- One of four posts that hold a camera's damper plate under a drone's front shelf.
- The shelf's underside and the plate's top face are 19.5 mm apart and must stay parallel.
- Both are laminate, 2.5 and 2 mm thick, with 3.4 mm holes in line on a 52 x 44 mm rectangle.
- An M3 x 30 bolt passes through plate, post and shelf into a lock nut, and clamps with about 1 kN.
- Openings in the shelf begin 9 mm or more from each hole's centre.
- The camera and its plate weigh about 0.2 kg.
- Outdoors, wet.
- 800 a year.

The camera's weight is trivial here; the clamp load sizes the post. Its end faces must not crush the laminate, and its length must be the same on all four.

I turn it from 6061 bar: 6 mm outside, 19.5 mm long, with a plain 3.2 mm hole right through. The bolt does the holding, so the post needs no threads and can go in either way up.

With 0.3 mm chamfers outside, each end bears on a ring from 3.4 mm, the laminate's hole, to 5.4 mm, about 14 mm². At 1 kN that is 72 MPa, which the laminate takes across its thickness. At 3 mm radius the post also stays well inside the 9 mm to the shelf's openings.

Cutting both ends in one set-up keeps them square. Equal lengths keep the plate parallel to the shelf, so I cut all four at the same lathe setting, to within 0.05 mm of each other: over the 44 mm between holes that is a tilt of less than 0.1 degrees.

The part in OpenSCAD (millimetres):

```openscad
// Hanger.

$fn = 96;

eps = 0.01;

DECK_Z = 547;
PANEL_T = 2;
SHELF_T = 2.5;
HANGER_D = 6;
DAMPER_PLATE_Z = 523;

HANGER_L = DECK_Z - SHELF_T - DAMPER_PLATE_Z - PANEL_T;
HANGER_HOLE_D = 3.2;

function post_profile(d, length) = [
    [0, 0], [d / 2 - 0.3, 0], [d / 2, 0.3],
    [d / 2, length - 0.3], [d / 2 - 0.3, length], [0, length]
];

difference() {
    rotate_extrude()
        polygon(post_profile(HANGER_D, HANGER_L));
    translate([0, 0, -eps])
        cylinder(d = HANGER_HOLE_D, h = HANGER_L + 2 * eps);
}
```
